Cover for a self-propelled roofing welder; it also carries the ballast. x runs across from the seam's edge, y forward from the drive axle, z up from the roof.

- Sits on the chassis rim: z = 93, stepping down to z = 80 behind y = 56. The chassis spans x = 62 to 208.
- Ballast: two iron discs, 134 mm across, 2.7 kg together, underside at z = 115, on a post with an M10 end at x = 91, y = 19.
- Control panel 74 × 98 mm, centred at x = 113, y = 159.
- Rocker switch at x = 174, y = 180: cut-out 30.2 × 22.2 mm, snaps into walls of 0.8 to 3 mm.
- Inside: 230 V electrics up to z = 122, x = 200, cooled by air rising from floor slots; at y = 214 to 286 a lever mechanism up to z = 204.
- A 100 mm wheel turns at x = 165 to 183, partly under the cover.
- Frame pieces fill openings in the cover: on the left a side plate, x = 62 to 68 and y = -41 to 85, and the lever tower's cheek, x = 59 to 75 and y = 216 to 278; in front the tower's front plate, with a rebate at y = 286 for the cover's wall. At the rear the mains cord's gland sits in a 29 mm boss at x = 102.5, z = 82.
- Held by two M4 screws into the front plate, two M4 into the chassis at the rear, and two M5 through the side plate into the cover.
- Outdoors, knocked about. 1,000 a year.

The cover bears the ballast and gets knocked, so it is a load-carrying shell: A356, gravity die cast over a sand core, powder coated. The core forms the room under deck, ridge and tower. In the tower this widens above the rim, so no solid core could leave it. Walls are 3.5 mm.

The discs lie in a round well of 72 mm radius, 5 mm clear of its wall. Under it an 18 mm deep boss takes the post's M10 thread, and two ribs lead the load to the outer walls.

At the switch's ends the 3.5 mm wall is too thick to snap into, so it is thinned to 2.5 mm. A 60 × 6 mm slot in the front, above the electrics, lets the warm air out. A bulkhead parts the wheel from the electrics, and an arch is cut over the wheel.

The metal can become live, so a boss under the deck takes an M4 earth screw. Rim and openings are milled after casting.

The part in CadQuery (millimetres):

```python
"""Hood."""

import math
import cadquery as cq

RIGHT, LEFT, FORE, AFT, UP, DOWN = (1, 0, 0), (-1, 0, 0), (0, 1, 0), (0, -1, 0), (0, 0, 1), (0, 0, -1)
CLEAR = {2: 2.4, 3: 3.4, 4: 4.5, 5: 5.5, 6: 6.6, 8: 9}  # ISO 273 clearance holes
PITCH = {2: 0.4, 3: 0.5, 4: 0.7, 5: 0.8, 6: 1, 8: 1.25, 10: 1.5, 12: 1.75}
TAP_DRILL = {2: 1.6, 3: 2.5, 4: 3.3, 5: 4.2, 6: 5, 8: 6.8, 10: 8.5}
POINT = 0.3  # height of a 118 degree drill's point, in diameters
MILLED_R = 3.5
STOCK = 1.5
SHUT_OFF = 4


def seat(point, out=UP, across=None):
    """A plane whose z axis points out of the face that a fastener or a round piece sits on."""
    return cq.Plane(point, across or (UP if abs(out[0]) > 0.9 else RIGHT), out)


def polar(radius, angle, centre=(0, 0)):
    return centre[0] + radius * math.cos(math.radians(angle)), centre[1] + radius * math.sin(math.radians(angle))


def slope(angle):
    return math.tan(math.radians(angle))


DRAFT = 1.5
ROOT_R = 2.5
CORE_R = 1.5
HOOD_WALL = 3.5
HOOD_EDGE = 3
BODY_LEFT = 62
TAIL_RIGHT = 162
BODY_RIGHT = 208
TOWER_RIGHT = 230
TAIL_Y = -41
STEP_Y = 56
WAIST_Y = 204
FRONT_Y = 290
BELLY_Z, TAIL_RIM_Z, RIM_Z, WELL_Z, TOWER_Z = 18, 80, 93, 115, 209
SHELF_Z = 58
SIDE_PLATE_X, SIDE_PLATE_Y = 68, 85
GLAND_BOSS = 29
TOWER_FRONT = [(40, 73), (188, 73), (TOWER_RIGHT, 137), (228.5, 191), (184, TOWER_Z), (40, TOWER_Z)]
TOWER_SIDE = [(195, 60), (FRONT_Y + 1.5, 60), (FRONT_Y - 1, 220), (226, 220)]
DECK_Y, DECK_Z, DECK_ANGLE = 12, 146.5, 3.5
DECK_SIDE = [(TAIL_Y - 4, 62.5), (230, 62.5), (230, DECK_Z + (230 - DECK_Y) * slope(DECK_ANGLE)), (DECK_Y + 5, DECK_Z + 5 * slope(DECK_ANGLE)),
             (DECK_Y + 4, WELL_Z + 1.5), (-32.7, WELL_Z + 1.5)]
RIDGE_KNEE, RIDGE_Z, RIDGE_ANGLE = 152, 167, 7.5
RIDGE_FRONT = [(156.5, 60), (BODY_RIGHT + 0.7, 60), (BODY_RIGHT - 1, 149), (190, RIDGE_Z), (158.5, RIDGE_Z)]
RIDGE_SIDE = [(5, 70), (WAIST_Y - 4, 70), (WAIST_Y + 22, 180), (15, 180)]
POST_AT, WELL_R = (91, 19), 72
HOOD_LAP_Y = 286  # the hood's front wall lies on the front plate's rebate
FRONT_NOTCH, NOTCH_R = [(117.5, 215), (117.5, 188), (144.5, 158), (144.5, 85)], 7
ARCH_Z, POST_BOSS = 104, 18
VENT_AT, VENT_SIZE = (183.5, 145), (60, 6)
RATING_AT, RATING_SIZE = (179, 112.5), (36, 25)
SIDE_PLATE = [(-39, BELLY_Z), (SIDE_PLATE_Y, BELLY_Z), (SIDE_PLATE_Y, 104), (20, 110.5), (-33.5, 110.5), (TAIL_Y, TAIL_RIM_Z), (TAIL_Y, SHELF_Z)]
CORD_GLAND = seat((102.5, TAIL_Y - 1, 82), AFT)
HOOD_PLUG = seat((153, FRONT_Y, 128), FORE)
HOOD_FRONT_SCREWS = [seat((x, FRONT_Y - 1.8, z), FORE) for x, z in ((125.5, 195), (153, 106.5))]
HOOD_REAR_SCREWS = [seat((x, -37.5, 85), AFT) for x in (76, 129)]
HOOD_SIDE_SCREWS = [seat((BODY_LEFT + 3, y, 99), LEFT) for y in (-25, 69)]
HOOD_EARTH = seat((124, 103, 137), DOWN, LEFT)
FAR_WHEEL_X, FAR_WHEEL_W = 165, 18
CHEEK_IN = 75
PLATE_Y = 278
HEAD_Y = 257.5
HEAD_Z = 194
SHAFT_Y = 241
SHAFT_Z = 191
CHEEK_EYE = 14.5
CHEEK = [(216, RIM_Z), (PLATE_Y, RIM_Z), (PLATE_Y, HEAD_Z), (228, HEAD_Z), (216, 158)]
PANEL_X = 113
PANEL_Y = 159
PANEL_SIZE = (74, 98)
PANEL = seat((PANEL_X, PANEL_Y, DECK_Z + (PANEL_Y - DECK_Y) * slope(DECK_ANGLE)), (0, -slope(DECK_ANGLE), 1))
CONTROL_SIZE = (64, 88)
MAIN_SWITCH = seat((174, 180, RIDGE_Z), UP, FORE)
ROCKER_CUT_L = 30.2  # cut-out length
ROCKER_CUT_W = 22.2  # cut-out width


def side(x):
    """Workplane across the machine at x, with y and z as its coordinates."""
    return cq.Workplane("YZ", origin=(x, 0, 0))


def front(y):
    """Workplane at y, with x and z as its coordinates; it faces the rear."""
    return cq.Workplane("XZ", origin=(0, y, 0))


def level(z):
    return cq.Workplane("XY", origin=(0, 0, z))


def outline(workplane, points, radius=0, inset=0):
    """A sketch of straight sides, with rounded corners."""
    wire = cq.Wire.makePolygon(points, close=True)
    if inset:
        wire = wire.offset2D(-inset, "intersection")[0]
    sketch = cq.Sketch().face(wire)
    if radius:
        sketch = sketch.vertices().fillet(radius)
    return workplane.placeSketch(sketch)


def rounded(length, width, radius):
    return cq.Sketch().rect(length, width).vertices().fillet(radius)


def block(x, y, z, plane="XY"):
    return (
        cq.Workplane(plane)
        .workplane(offset=z[0])
        .center(x[0], y[0])
        .box(x[1] - x[0], y[1] - y[0], z[1] - z[0], centered=False)
    )


def parting(point, normal):
    """A plane face, large enough to split any of the bodies."""
    return cq.Face.makePlane(1000, 1000, cq.Vector(*point), cq.Vector(*normal))


def holes(body, places, d, z0, z1):
    """A round hole at each place, from z0 to z1 along the place's axis."""
    for place in places:
        body = body.cut(cq.Workplane(place).workplane(offset=z0).circle(d / 2).extrude(z1 - z0))
    return body


def drilled(body, places, d, depth):
    """Blind holes that end in the drill's point."""
    body = holes(body, places, d, -depth, 0)
    for place in places:
        tip = place.toWorldCoords((0, 0, -depth - POINT * d))
        body = body.cut(cq.Workplane(obj=cq.Solid.makeCone(0, d / 2, POINT * d, tip, place.zDir)))
    return body


def tapped(body, places, m, depth):
    """Blind threads; the tap drill goes three pitches further."""
    body = holes(body, places, m, -depth, 0)
    return drilled(body, places, TAP_DRILL[m], depth + 3 * PITCH[m])


def edges_at(part, *points):
    """The edges of a part that pass nearest to the points."""
    edges = part.edges().vals()
    return part.newObject([min(edges, key=lambda edge: edge.distance(cq.Vertex.makeVertex(*point))) for point in points])


def hood_bodies(wall):
    """Tower, deck and ridge: the hood's outside, or with a wall the room inside it."""
    flank = parting((BODY_LEFT + wall, 0, RIM_Z), (1, 0, -slope(1)))
    radius = CORE_R if wall else HOOD_EDGE

    tower_side = [(y + wall if y > HOOD_LAP_Y else y, z) for y, z in TOWER_SIDE]
    tower = (
        outline(front(300), TOWER_FRONT, inset=wall).extrude(120)
        .intersect(outline(side(30), tower_side, inset=wall).extrude(220))
        .split(flank).solids(">X")
    )
    if wall:
        tower = tower.split(parting((0, HOOD_LAP_Y, 0), AFT)).solids("<Y")
    tower = tower.edges().fillet(radius)

    deck = (
        outline(side(50), DECK_SIDE, inset=wall).extrude(130)
        .split(flank).solids(">X")
        .split(parting((TAIL_RIGHT - wall, 0, TAIL_RIM_Z), (-1, 0, -slope(1)))).solids("<X")
        .edges().filter(lambda edge: edge.Center().x < 150 or edge.Center().y < DECK_Y + 10)
        .fillet(radius)
    )

    ridge = outline(front(RIDGE_KNEE), RIDGE_FRONT, radius, wall).extrude(-100)
    section = ridge.faces("<Y").val()
    ridge = (
        ridge.union(cq.Workplane(obj=cq.Solid.extrudeLinear(section, cq.Vector(0, *polar(-170, RIDGE_ANGLE)))))
        .intersect(outline(side(140), RIDGE_SIDE, inset=wall).extrude(80))
        .faces("<Y").edges().filter(lambda edge: edge.Center().z > RIM_Z)
        .fillet(radius - 0.5)
    )
    return tower, deck, ridge


def weight_well(wall):
    """The round recess that the weights lie in."""
    well = cq.Solid.makeCone(WELL_R + wall, WELL_R + wall + 2, 60, cq.Vector(*POST_AT, WELL_Z - wall))
    return cq.Workplane(obj=well).faces("<Z").edges().fillet(ROOT_R + wall)


def well_blend():
    """The fillet where the well's wall meets the deck's underside."""
    blend = (
        cq.Workplane(PANEL).workplane(offset=-HOOD_WALL).circle(4 * WELL_R).extrude(1)
        .union(weight_well(HOOD_WALL))
    )
    blend = edges_at(blend, (POST_AT[0] - WELL_R - HOOD_WALL - 1, POST_AT[1], DECK_Z - HOOD_WALL)).fillet(ROOT_R)
    return blend.intersect(block((50, TAIL_RIGHT - 4), (STEP_Y, 120), (DECK_Z - 12, DECK_Z + 12)))


def earth_boss():
    """Hangs from the deck, for the hood's earth lead."""
    x, y, z = HOOD_EARTH.origin.toTuple()
    boss = (
        cq.Workplane(PANEL).workplane(offset=-HOOD_WALL).center(x - PANEL_X, y - PANEL_Y).circle(12).extrude(3)
        .union(cq.Workplane(obj=cq.Solid.makeCone(4.5, 4.5 + 15 * slope(DRAFT), 15, cq.Vector(x, y, z - STOCK))))
    )
    return edges_at(boss, (x - 5, y, DECK_Z + 2)).fillet(ROOT_R)


def well_underside():
    """The well's wall with the post's boss, ribbed to the hood's walls."""
    roof = WELL_Z - HOOD_WALL
    across = [(60, roof + 1), (60, roof - 9), (100, roof - 12), (TAIL_RIGHT - 3.5, roof - 4), (TAIL_RIGHT - 3.5, roof + 1)]
    along = [(POST_AT[1], roof + 1), (POST_AT[1], roof - 12), (-36, roof - 3), (-36, roof + 1)]
    return (
        weight_well(HOOD_WALL)
        .union(cq.Workplane(obj=cq.Solid.makeCone(10, 11, POST_BOSS, cq.Vector(*POST_AT, WELL_Z - POST_BOSS))))
        .union(outline(front(POST_AT[1] + HOOD_WALL / 2), across).extrude(HOOD_WALL))
        .union(outline(side(POST_AT[0] - HOOD_WALL / 2), along).extrude(HOOD_WALL))
        .edges(cq.selectors.BoxSelector((55, -40, roof - 0.1), (160, 35, roof + 0.1), boundingbox=True))
        .fillet(CORE_R)
        .union(well_blend())
    )


def hood_room():
    """The hood's inside, as the sand core forms it."""
    roof, bulkhead, lining = WELL_Z - HOOD_WALL, STEP_Y + HOOD_WALL, SIDE_PLATE_X + 2.5
    tower, deck, ridge = hood_bodies(HOOD_WALL)
    passage = (
        outline(front(232), RIDGE_FRONT, CORE_R, HOOD_WALL).extrude(36)
        .intersect(outline(front(232), TOWER_FRONT, inset=HOOD_WALL).extrude(36))
    )
    aisle = (  # between deck and ridge
        outline(side(150), DECK_SIDE, inset=HOOD_WALL).extrude(14)
        .intersect(block((150, 164), (STEP_Y, 225), (70, 170)))
    )
    room = (
        aisle.add(tower).add(deck).add(ridge).add(passage).combine()
        .cut(block((50, lining), (-50, SIDE_PLATE_Y + 4), (60, 120)))
        .cut(block((TAIL_RIGHT - 4, 215), (STEP_Y, bulkhead), (60, 160)))  # between far wheel and electrics
        .cut(block((TAIL_RIGHT - 4, TAIL_RIGHT + 0.5), (0, STEP_Y), (60, 160)))
        .cut(well_underside())
        .cut(earth_boss())
    )
    for place in HOOD_SIDE_SCREWS:
        room = room.cut(block((-5.5, 20), (-9, 9), (-15, 0), place))
    for place in HOOD_REAR_SCREWS:
        room = room.cut(block((-8, 8), (-10, 16), (-3, 5), place))
    return edges_at(
        room, (204, bulkhead, 104), (196, bulkhead, 143), (176, bulkhead, 151), (65, SIDE_PLATE_Y + 4, 91), (lining, 41, roof), (lining, 0, roof),
        *[(lining, y, z) for y, z in ((-25, 94), (-16, 102), (60, 102), (69, 94), (78, 102))]
    ).fillet(CORE_R)


def hood_outside():
    tower, deck, ridge = hood_bodies(0)
    body = (
        ridge.add(tower).add(deck).combine()
        .cut(weight_well(0))
        .cut(below_rim(2 * STOCK))
    )
    return edges_at(body, (158, 187, 157), (112, 214, 159), (175, 216, RIDGE_Z)).fillet(2)  # where deck, ridge and tower meet


def below_rim(stock):
    """All that lies under the hood's rim, which steps down at the tail like the chassis; as cast, the step leans."""
    x, y = TAIL_RIGHT + 0.5 + stock, STEP_Y - 0.3 + stock
    tail = outline(level(TAIL_RIM_Z - stock), [(40, -70), (x, -70), (x, y), (40, y)])
    return (
        block((0, 290), (-110, 350), (40, RIM_Z - stock))
        .cut(tail.extrude(RIM_Z - TAIL_RIM_Z, taper=-SHUT_OFF if stock else 0))
    )


def cheek_opening(x, depth, gap):
    cheek = (
        outline(side(x), CHEEK, inset=-gap).extrude(depth)
        .union(side(x).center(SHAFT_Y, SHAFT_Z).circle(CHEEK_EYE + gap).extrude(depth))
    )
    middle = x + depth / 2
    return edges_at(cheek, (middle, SHAFT_Y - CHEEK_EYE, SHAFT_Z), (middle, SHAFT_Y + CHEEK_EYE, HEAD_Z)).fillet(MILLED_R - gap)


# The opening for the front plate
notch = [(40, 75), (40, 225), (FRONT_NOTCH[0][0], 225), *FRONT_NOTCH[1:3], (FRONT_NOTCH[3][0], 75)]
hood = (
    hood_outside()
    .cut(hood_room())
    .cut(below_rim(0))
    .cut(outline(front(300), notch, NOTCH_R).extrude(300 - HEAD_Y + 0.3))
    .cut(block((TAIL_RIGHT + 0.5, FAR_WHEEL_X + FAR_WHEEL_W + 3), (0, 20), (RIM_Z, ARCH_Z)))  # over the far wheel
)

# Openings for side plate, tower cheek and cord gland
side_opening = [(-60, 60), (SIDE_PLATE_Y, 60), *SIDE_PLATE[2:4], (-60, SIDE_PLATE[3][1])]
hood = (
    hood
    .cut(outline(side(50), side_opening, MILLED_R, -0.3).extrude(SIDE_PLATE_X - 50))
    .cut(cheek_opening(50, CHEEK_IN + 0.3 - 50, 0.3))
    .cut(cq.Workplane(CORD_GLAND).center(0, -5).slot2D(GLAND_BOSS + 10.6, GLAND_BOSS + 0.6, 90).extrude(-10))
)

# Panel, main switch, vent, plates
hood = (
    hood
    .cut(cq.Workplane(PANEL).workplane(offset=-1).placeSketch(rounded(PANEL_SIZE[0] + 0.4, PANEL_SIZE[1] + 0.4, 3)).extrude(3))
    .cut(cq.Workplane(PANEL).placeSketch(rounded(CONTROL_SIZE[0] + 2, CONTROL_SIZE[1] + 2, 3)).extrude(-6))
    .cut(cq.Workplane(MAIN_SWITCH).placeSketch(rounded(ROCKER_CUT_L + 0.2, ROCKER_CUT_W, 1.5)).extrude(-6))
    .cut(cq.Workplane(MAIN_SWITCH).workplane(offset=-2.5).slot2D(42, 18).extrude(-3))  # thinner where the switch snaps in
    .cut(front(295).center(*VENT_AT).slot2D(*VENT_SIZE).extrude(12))
    .cut(front(FRONT_Y - 0.5).center(*RATING_AT).placeSketch(rounded(RATING_SIZE[0] + 1, RATING_SIZE[1] + 1, 2.5)).extrude(-3))
)

# Screw seats
for place in HOOD_REAR_SCREWS:
    hood = hood.cut(cq.Workplane(place).center(0, 2).placeSketch(rounded(9, 24, 3)).extrude(6))
hood = holes(hood, [*HOOD_FRONT_SCREWS, HOOD_PLUG], 9.5, 0, 3)
hood = holes(hood, HOOD_FRONT_SCREWS + HOOD_REAR_SCREWS, CLEAR[4], -4, 1)
hood = holes(hood, [HOOD_PLUG], 6.5, -6, 1)
hood = holes(hood, HOOD_SIDE_SCREWS, 5, -16, 0)
hood = holes(hood, [seat((*POST_AT, 0))], 10, WELL_Z - POST_BOSS, WELL_Z)
hood = holes(hood, [HOOD_EARTH], 12, 0, 3)
hood = tapped(hood, [HOOD_EARTH], 4, 8)

result = hood
```
